This piece closes the motor end of a belt-driven beam and carries the toothed pulley. Sizes in mm from its outer end, back face and mid-height.

- Pulley axis upright, 50 from the end, 49 from the back. Two 47 x 12 bearings, at heights -7 to 5 and 40 to 52, enter from above
- Belt 30 wide, centred at height 22.5, leaves toward the beam 20 either side of the axis
- Beam end 100 from the outer end: M6 threads 7.5 from the back at heights 0 and ±41; 5 mm dowels 42 from the back at ±46
- Top and bottom faces at ±60, each with a 62 recess 3.5 deep, a 63.2 x 1.85 catch groove at its floor, and four M6 on 66 x 55
- Rubber buffer's stub, 21.8 diameter, pressed in on the beam side, on the pulley's line at height 22.5
- Front cap: two 4 mm pegs, 52 and 88 from the end, height 24
- Belt pull 800 N; buffer hit 5 kN outward
- 400 a year

The pulley must run true, so both bearings share one 47 mm bore, cut from above in one setting. It ends on a 40 mm shoulder, and a ring groove closes it above the upper bearing. That calls for milling and boring from 6061-T6.

Two slots, 14 x 34 mm and 44 mm deep, let the belt out. Between them stands a 24 mm web that takes the buffer's seat.

Pulley and belt fill the front, so the three M6 screws run the full length near the back. The belt presses the housing onto the beam, but a buffer hit pries it off: 5 kN x 49 / 7.5 / 3 = 10.9 kN a screw. Grade 12.9 clamps with about 14 kN; grade 8.8 would fall short.

The dowel holes are 5.02 mm, to slip over the beam's dowels. The front curves back from 89 to 82 mm at the outer end. There is a seat for an optional shock absorber, and the outer end has two M8 threads and two shallow 8 mm seats.

The model, in CadQuery:

```python
"""Drive housing."""

import math
import cadquery as cq

PITCH = {2: 0.4, 2.5: 0.45, 3: 0.5, 4: 0.7, 5: 0.8, 6: 1, 8: 1.25}
CORE = {2: 1.6, 2.5: 2.05, 3: 2.5, 4: 3.3, 5: 4.2, 6: 5, 8: 6.8}
CLEAR = {2: 2.4, 2.5: 2.9, 3: 3.4, 4: 4.5, 5: 5.5, 6: 6.6, 8: 9}
SINK = {2.5: 5, 3: 6, 4: 8, 5: 9.5, 6: 11, 8: 15}
LEAD_IN = 0.5
SLIP = {4: 4.02, 5: 5.02, 6: 6.02}  # dowels are pressed into one piece, and the other slips over them with holes of this size
BORE_CLIPS = {32: (33.7, 1.3, 1.2), 47: (49.5, 1.85, 1.75)}  # DIN 472: the groove's diameter and width, and the ring's thickness
HOUSING_L, HOUSING_D, HOUSING_H = 100, 89, 120
NOSE_L, NOSE_R = 45, 148
PULLEY_X, PULLEY_Y = 50, -49
OPENING_D, OPENING_DEPTH, SHOULDER_D = 62, 3.5, 40
CATCH_D, CATCH_W = 63.2, 1.85  # the covers' groove
DRIVE_HOLES = [(PULLEY_X + i * 33, PULLEY_Y + k * 27.5) for i in (-1, 1) for k in (-1, 1)]
BEAM_PORTS, PORT_RELIEF = [(-7.5, z) for z in (-41, 0, 41)], 7
BEAM_DOWELS = [(-42, z) for z in (-46, 46)]
END_HOLE_Y, END_THREAD_Z, END_SEAT_Z = -21, 40.5, 20
ABSORBER_HOLE, ABSORBER_D = (-80, 50), 12
RUN_SLOT_W, RUN_SLOT_DEPTH, RUN_SLOT_Y = 14, 44, 19
CAP_Z = 24
CAP_PEGS = (52, 88)
PEG_D = 4
PEG_L = 4.5
BELT_Z = 22.5
BELT_W = 30
PULLEY_W = 31
PULLEY_BEARING = (25, 47, 12)
FLANGE_T = 2
RING_GROOVE_D, RING_GROOVE_W, _ = BORE_CLIPS[PULLEY_BEARING[1]]
SEAT_LOW = BELT_Z - PULLEY_W / 2 - FLANGE_T - PULLEY_BEARING[2]
SEAT_HIGH = 2 * BELT_Z - SEAT_LOW
BUFFER_SEAT = 21
BUFFER_SEAT_L = 3.5
LEFT = (-1, 0, 0)
RIGHT = (1, 0, 0)
BACK = (0, 1, 0)
SIDES = (-1, 1)


def at(point, way):
    """The place of a screw, pin or hole that enters at point and runs along way."""
    return cq.Location(cq.Plane(origin=point, xDir=BACK if way[0] else RIGHT, normal=tuple(-w for w in way)))


def turned(*outline):
    """A solid of revolution about z, from (diameter, z) corners."""
    corners = [(d / 2, z) for k, (d, z) in enumerate(outline) if (d, z) != outline[k - 1]]
    return cq.Workplane("XZ").polyline(corners).close().revolve(360, (0, 0, 0), (0, 1, 0))


def bore(*steps, lead=0, point=False):
    """The room of a stepped hole, from (diameter, depth) pairs."""
    outline, above = [(0, 0), (steps[0][0] + 2 * lead, 0)], lead
    for d, depth in steps:
        outline += [(d, -above), (d, -depth)]
        above = depth
    return turned(*outline, (0, -depth - point * d / 2 / math.tan(math.radians(59))))


def tapped(size, depth):
    return bore((size, depth), (CORE[size], depth + 3 * PITCH[size]), point=True)


def reamed(d, depth):
    return bore((d, depth), (round(d - 0.2, 1), depth + 0.5), lead=0.3, point=True)


def holes(body, room, way, points):
    for point in points:
        body = body.cut(cq.Workplane(obj=room.val().moved(at(point, way))))
    return body


def housing_outline():
    nose = (0, NOSE_R - HOUSING_D - math.sqrt(NOSE_R ** 2 - NOSE_L ** 2))
    return (
        cq.Workplane("XY")
        .moveTo(*nose)
        .lineTo(0, 0)
        .lineTo(HOUSING_L, 0)
        .lineTo(HOUSING_L, -HOUSING_D)
        .lineTo(NOSE_L, -HOUSING_D)
        .tangentArcPoint(nose, relative=False)
        .close()
    )


def make_drive_housing():
    top = HOUSING_H / 2
    housing = housing_outline().extrude(top, both=True)
    seat, floor = PULLEY_BEARING[1], top - OPENING_DEPTH
    mouth = [(0, top), (OPENING_D + 1, top), (OPENING_D, top - LEAD_IN), (OPENING_D, floor + CATCH_W), (CATCH_D, floor + CATCH_W), (CATCH_D, floor)]
    pulley_room = turned(*mouth, (seat + 1, floor), (seat, floor - LEAD_IN),
                         (seat, SEAT_HIGH + RING_GROOVE_W), (RING_GROOVE_D, SEAT_HIGH + RING_GROOVE_W), (RING_GROOVE_D, SEAT_HIGH), (seat, SEAT_HIGH),
                         (seat, SEAT_LOW), (SHOULDER_D, SEAT_LOW), (SHOULDER_D, -floor), *[(d, -z) for d, z in mouth[::-1]])
    housing = housing.cut(pulley_room.translate((PULLEY_X, PULLEY_Y, 0)))
    run_slots = (  # the belt's two runs
        cq.Workplane("YZ", origin=(HOUSING_L, 0, 0))
        .pushPoints([(PULLEY_Y + side * RUN_SLOT_Y, BELT_Z) for side in SIDES])
        .rect(RUN_SLOT_W, BELT_W + 4)
        .extrude(-RUN_SLOT_DEPTH)
        .edges("|X")
        .fillet(5.2)
    )
    housing = housing.cut(run_slots)
    for side in SIDES:
        housing = holes(housing, tapped(6, 10.5), (0, 0, -side), [(x, y, side * top) for x, y in DRIVE_HOLES])
    housing = holes(housing, bore((SINK[6], 6.5), (CLEAR[6], HOUSING_L / 2), (PORT_RELIEF, HOUSING_L)), RIGHT, [(0, y, z) for y, z in BEAM_PORTS])
    housing = holes(housing, tapped(8, 8), RIGHT, [(0, END_HOLE_Y, side * END_THREAD_Z) for side in SIDES])
    housing = holes(housing, bore((8, 3)), RIGHT, [(0, END_HOLE_Y, side * END_SEAT_Z) for side in SIDES])
    housing = holes(housing, reamed(SLIP[5], 7), LEFT, [(HOUSING_L, y, z) for y, z in BEAM_DOWELS])
    housing = holes(housing, bore((BUFFER_SEAT, BUFFER_SEAT_L + 0.5), lead=LEAD_IN), LEFT, [(HOUSING_L, PULLEY_Y, BELT_Z)])
    housing = holes(housing, bore((ABSORBER_D, 9)), LEFT, [(HOUSING_L, *ABSORBER_HOLE)])  # seat of an optional shock absorber
    housing = holes(housing, reamed(PEG_D, PEG_L + 0.5), BACK, [(x, -HOUSING_D, CAP_Z) for x in CAP_PEGS])
    return housing


result = make_drive_housing()
```
